An inflatable sewer packer has an air chamber round a steel core tube, and this part closes the chamber's end. It fills the ring-shaped gap between the core, 402 mm outside diameter, and a concentric rim, 464 mm inside diameter; both are 4 mm stainless steel 304 and stay in place for life. Air at 3 bar presses on one face, and a hoop round the rim presses it inward with about 36 N per mm of circumference. The joint to both tubes must be airtight in sewage. We need 40 a year.

The gap is 31 mm wide and has to be sealed for good, so I make a flat ring of the same 304 and weld it to both tubes. Laser cutting gives both edges in one step without tooling.

The ring is 463.6 mm outside and 402.4 mm inside. That leaves 0.2 mm all round on each edge: it slides into place, and the weld still closes the gap.

At 3 mm thickness, taken as a strip that only rests on its edges, the air bends it with 0.75 × 0.3 × 31² / 3² = 24 MPa. The rim's inward push squeezes the ring all round: at 232 mm radius, and with no help from the core, that is 36 × 232 / (31 × 3) = 90 MPa. Even added together, 114 MPa is little more than half the yield of about 210 MPa, and 3 mm welds well to 4 mm tube. No holes: any opening would have to be sealed again.

CAD program (build123d, mm):

```python
"""Seat wall."""

from build123d import *

CORE_D = 402
INNER_FILLER_T, OUTER_FILLER_T, LINING_T, CORDS_T, COVER_T = LAYERS = 20, 15, 4, 3, 5  # from the core outward
SEAT_H = sum(LAYERS[:2])
SEAT_R = CORE_D / 2 + SEAT_H
SEAT_T = 4
WALL_T = 3
WALL_PLAY = 0.4
LOW = (Align.CENTER, Align.CENTER, Align.MIN)
outside = 2 * (SEAT_R - SEAT_T) - WALL_PLAY
bore = CORE_D + WALL_PLAY
thickness = WALL_T

with BuildPart() as ring:
    Cylinder(outside / 2, thickness, align=LOW)
    Cylinder(bore / 2, thickness, align=LOW, mode=Mode.SUBTRACT)

result = ring.part
```
